Drives a compact slide from a 20 mm cylinder at up to 10 bar (314 N). Distances run forward from the piston's rear face, on the bore's axis.
- It carries three bought rings: wear ring 20 x 17 x 3, magnet ring 19.4 x 14 x 3, double-acting seal 20 x 14 x 2.4.
- The rod comes from the front: 10 mm across, shoulder at 10.5, then an M6 stud 10 long. An O-ring in the rod, 1.5 to 2.9 ahead of the shoulder, has to seal inside the piston.
- At the end of the return stroke a 2.5 mm air hole in the cylinder wall reaches to 2.05, and must not be covered.
- A rubber ring 16 across bears on the front face.
- Length available: 16.
- 3,000 a year, running on grease only.

The metal must never touch the bore, so the rim is 19.6 and the wear ring does the guiding. Three grooves lie in a row with 1 mm lands: wear ring in front, then magnet, then seal. They take up 13 mm.

The last 2.5 mm narrow to a 16 mm hub. Air from the side hole then reaches the whole rear face even with the piston fully back.

In front, a 10 mm pilot 5 deep takes the rod. Its 30 degree lead-in lets the rod's O-ring enter without being cut. The push passes from the pilot's floor to the rod's shoulder at about 314 / 41 = 8 MPa, little for 6061-T6. An M6 thread runs through the rest of the 15.5 length.

Grooves, pilot and thread are turned in one chucking, which keeps rod and wear ring on one axis.

CAD program (build123d, mm):

```python
"""Piston. Its front face is on z = 0 and z runs to the rear, so the brief's distances are 15.5 - z."""

import math
from build123d import *

BORE = 20
EDGE = 0.3  # edge break and small lead-in
LEAD_ANGLE = 30  # lead-ins that a seal passes
M6 = (6, 1, 5)
BORE_LEAD = 0.4
PISTON_D = 19.6
PISTON_L = 15.5
PISTON_HUB_D = 16  # leaves the rear port open
LAND = 1
RING_PLAY = 0.1
WEAR_D, WEAR_W = 17, 3
MAGNET_D, MAGNET_W = 14, 3
SEAL_D, SEAL_W = 14, 2.4
SEAL_PLAY = 0.4
WEAR_Z = LAND
MAGNET_Z = WEAR_Z + WEAR_W + RING_PLAY + LAND
SEAL_Z = MAGNET_Z + MAGNET_W + RING_PLAY + LAND
HUB_Z = SEAL_Z + SEAL_W + SEAL_PLAY + LAND
PILOT_DEPTH = 5
ROD_D = 10


def lead(width):
    """Length of a seal's lead-in of that radial width."""
    return width / math.tan(math.radians(LEAD_ANGLE))


def turned(outline):
    """A solid of revolution about z from (radius, z) corners."""
    with BuildPart() as solid:
        with BuildSketch(Plane.XZ) as section:
            Polygon(*outline, align=None)
        revolve(section.sketch, axis=Axis.Z)
    return solid.part


def flat_ring(d, bore, thickness):
    with BuildPart() as ring:
        with BuildSketch():
            Circle(d / 2)
            Circle(bore / 2, mode=Mode.SUBTRACT)
        extrude(amount=thickness)
    return ring.part


PISTON_GROOVES = [(WEAR_D, WEAR_Z, WEAR_W + RING_PLAY), (MAGNET_D, MAGNET_Z, MAGNET_W + RING_PLAY), (SEAL_D, SEAL_Z, SEAL_W + SEAL_PLAY)]  # floor, start, width

rim, hub = PISTON_D / 2, PISTON_HUB_D / 2
blank = turned([(0, 0), (rim - EDGE, 0), (rim, EDGE), (rim, HUB_Z - EDGE), (rim - EDGE, HUB_Z), (hub, HUB_Z), (hub, PISTON_L - EDGE), (hub - EDGE, PISTON_L), (0, PISTON_L)])
grooves = [(z, flat_ring(BORE, d, width)) for d, z, width in PISTON_GROOVES]
pilot = ROD_D / 2
rod_seat = turned([(0, 0), (pilot + BORE_LEAD, 0), (pilot, lead(BORE_LEAD)), (pilot, PILOT_DEPTH), (M6[0] / 2, PILOT_DEPTH), (M6[0] / 2, PISTON_L), (0, PISTON_L)])
with BuildPart() as piston:
    add(blank)
    for z, groove in grooves:
        with Locations((0, 0, z)):
            add(groove, mode=Mode.SUBTRACT)
    add(rod_seat, mode=Mode.SUBTRACT)

result = piston.part
```
